A robot arm's elbow joint turns about a level axis, and its forearm, a tube of 80 mm outside and 74.5 mm bore, leaves square to that axis; this part joins the two and leads the wires round the corner. Taking the point where both axes cross as datum, the joint's turning face is 57 mm along the joint's axis and the tube's end 70 mm along the forearm's. The joint is 118 mm in diameter and offers an 87.9 mm pilot 2.5 mm high, twelve M4 screws on a 102 mm circle and a 3 mm dowel on the same circle, 15 degrees off square to the forearm; the tube, which is bonded on as well as screwed, has four M4 countersunk holes 10 mm from its end, at 112.5, 157.5, 247.5 and 292.5 degrees from the side away from the joint. Bending reaches 150 N m, in damp air with spray, and the number needed is 50 a year.

A hollow bend that narrows from 118 to 80 mm would be slow to mill from solid, so I cast it in A356. Sand suits 50 a year, and since the bend is open at both ends, one core can be held at both.

The wall is 4.5 mm, which flows well in sand. At the narrow end 150 N m gives about 8 MPa, so strength does not decide it. Throat and back follow quarter ellipses, without a sharp corner in the throat. Inside, the wall meets the flange and the thick ring before the spigot. In square corners there the casting could tear as it cools, so both have a 3 mm radius.

At the joint the casting thickens to a 14 mm flange, deep enough for blind M4 threads that do not leak. A recess 88 mm wide and 3 deep takes the pilot. At the other end a spigot of 74.44 mm enters the tube by 20 mm, with four threads across it and a 63 mm bore for the wires.

Only these two ends are milled. Small dimples at the seam mark the upright position.

The model, in CadQuery:

```python
"""Elbow."""

import math
import cadquery as cq

ELBOW_OFFSET = 130
BOND = 0.06
EDGE = 0.5  # lead-in chamfer
DRILL_TIP = 0.18  # length of a 140 degree point, in diameters
M4, M4_PITCH = 4, 0.7
DOWEL_D, DOWEL_LENGTH, DOWEL_SUNK = 3, 8, 3.5
PILOT_DEPTH = 3
MARK_D, MARK_DEPTH, MARK_BACK = 2, 0.3, 2  # dimples that face each other across a seam when the arm stands upright

# large joint
LARGE_OD = 118
LARGE_CROSS = 73
LARGE_PILOT = 88
LARGE_PCD = 102
LARGE_SCREWS = 12
LARGE_CLOCK = 180 / LARGE_SCREWS

# elbow
FACE = ELBOW_OFFSET - LARGE_CROSS
REACH = 70
LEAD = 2
WALL = 4.5
FLANGE_T = 14
BLEND = 3

# forearm tube and its spigot
FORE_TUBE_D = 80
SPIGOT_D = 74.5
SPIGOT_LENGTH = 20
SPIGOT_BORE = 63
SPIGOT_SCREW_Z = 10
SPIGOT_ANGLES = (112.5, 157.5, 247.5, 292.5)


def polar(radius, angle):
    return radius * math.cos(math.radians(angle)), radius * math.sin(math.radians(angle))


def bolt_circle(pcd, count):
    """Evenly spaced points, the first half a step from +x."""
    return [polar(pcd / 2, (k + 0.5) * 360 / count) for k in range(count)]


def turned(section):
    """A solid turned about z from corners (diameter, z)."""
    points = [(d / 2, z) for d, z in section]
    return cq.Workplane("XZ").polyline(points).close().revolve(360, (0, 0, 0), (0, 1, 0))


def holes(on, points, d, depth, sink=0):
    """Tools for like holes that run down from a plane."""
    mouth = [(sink, 0), (d, (d - sink) / 2)] if sink else [(d, 0)]
    tool = turned([(0, 0), *mouth, (d, -depth), (0, -depth - DRILL_TIP * d)]).val()
    return cq.Workplane(on).pushPoints(points).eachpoint(lambda loc: tool.moved(loc), True)


def tapped(on, points, thread):
    """Tools for M4 threads that run down from a plane."""
    drill, depth = M4 - M4_PITCH, thread + 2 * M4_PITCH
    tool = turned(
        [(0, 0), (M4, 0), (M4, -thread), (drill, -thread), (drill, -depth), (0, -depth - DRILL_TIP * drill)]
    ).val()
    return cq.Workplane(on).pushPoints(points).eachpoint(lambda loc: tool.moved(loc), True)


ELBOW_SEAT = cq.Plane((-FACE, 0, 0), (0, *polar(1, -LARGE_CLOCK)), (-1, 0, 0))


def elbow_bend(wall=0):
    """Round sections that narrow from the joint to the forearm; throat and back follow quarter ellipses."""
    x0, big, small, sections = LEAD - FACE, LARGE_OD / 2, FORE_TUBE_D / 2, []
    top = REACH - LEAD
    for angle in range(0, 91, 15):
        cos, sin = polar(1, angle)
        throat = cq.Vector(x0 - (x0 + small) * sin, 0, top - (top - big) * cos)
        back = cq.Vector(x0 - (x0 - small) * sin, 0, top - (top + big) * cos)
        across = throat - back
        plane = cq.Plane((throat + back) * 0.5, across, cq.Vector(0, 1, 0).cross(across))
        sections.append(cq.Workplane(plane).circle(across.Length / 2 - wall).val())
    return cq.Workplane(obj=cq.Solid.makeLoft(sections))


def elbow_skin():
    start, top = REACH - LEAD, REACH + SPIGOT_LENGTH
    spigot_d = SPIGOT_D - BOND
    lead = cq.Workplane(cq.Plane((-FACE, 0, 0), (0, 0, 1), (1, 0, 0))).circle(LARGE_OD / 2).extrude(LEAD)
    spigot = turned([
        (0, start),
        (FORE_TUBE_D, start),
        (FORE_TUBE_D, REACH),
        (spigot_d, REACH),
        (spigot_d, top - EDGE),
        (spigot_d - 2 * EDGE, top),
        (0, top),
    ]).rotate((0, 0, 0), (0, 0, 1), 180)
    return elbow_bend().union(lead).union(spigot)


def elbow_room():
    between = (
        cq.Workplane("XY")
        .box(120, 140, 140, centered=(False, True, False))
        .translate((FLANGE_T - FACE, 0, REACH - 6 - 140))
    )
    return (
        elbow_bend(WALL)
        .intersect(between)
        .faces("%PLANE")
        .edges()
        .fillet(BLEND)  # against tears where the wall meets flange and ring
        .union(cq.Workplane(ELBOW_SEAT).circle(LARGE_PILOT / 2 - 2).extrude(-(FLANGE_T + 1)))
        .union(
            cq.Workplane("XY", origin=(0, 0, REACH - 8))
            .circle(SPIGOT_BORE / 2)
            .extrude(SPIGOT_LENGTH + 8)
        )
    )


recess = turned([
    (0, 0),
    (LARGE_PILOT + 2 * EDGE, 0),
    (LARGE_PILOT, -EDGE),
    (LARGE_PILOT, -PILOT_DEPTH),
    (0, -PILOT_DEPTH),
]).val().moved(ELBOW_SEAT.location)

elbow = elbow_skin().cut(elbow_room()).cut(cq.Workplane(obj=recess))

# threads and dowel hole that take an output flange
elbow = elbow.cut(tapped(ELBOW_SEAT, bolt_circle(LARGE_PCD, LARGE_SCREWS), 2 * M4 + 0.5))
elbow = elbow.cut(
    holes(ELBOW_SEAT, [(LARGE_PCD / 2, 0)], DOWEL_D + 0.1, DOWEL_LENGTH - DOWEL_SUNK + 1, sink=DOWEL_D + 0.8)
)

# spigot screws
for angle in SPIGOT_ANGLES:
    x, y = polar(SPIGOT_D / 2, angle)
    outward = cq.Plane((x, y, REACH + SPIGOT_SCREW_Z), (*polar(1, angle + 90), 0), (*polar(1, angle), 0))
    elbow = elbow.cut(tapped(outward, [(0, 0)], min((SPIGOT_D - SPIGOT_BORE) / 2 + 2, 8.5)))

# zero marks
for side in (1, -1):
    outward = cq.Plane((MARK_BACK - FACE, side * (LARGE_OD + 0.1) / 2, 0), (1, 0, 0), (0, side, 0))
    elbow = elbow.cut(holes(outward, [(0, 0)], MARK_D, MARK_DEPTH))

result = elbow
```
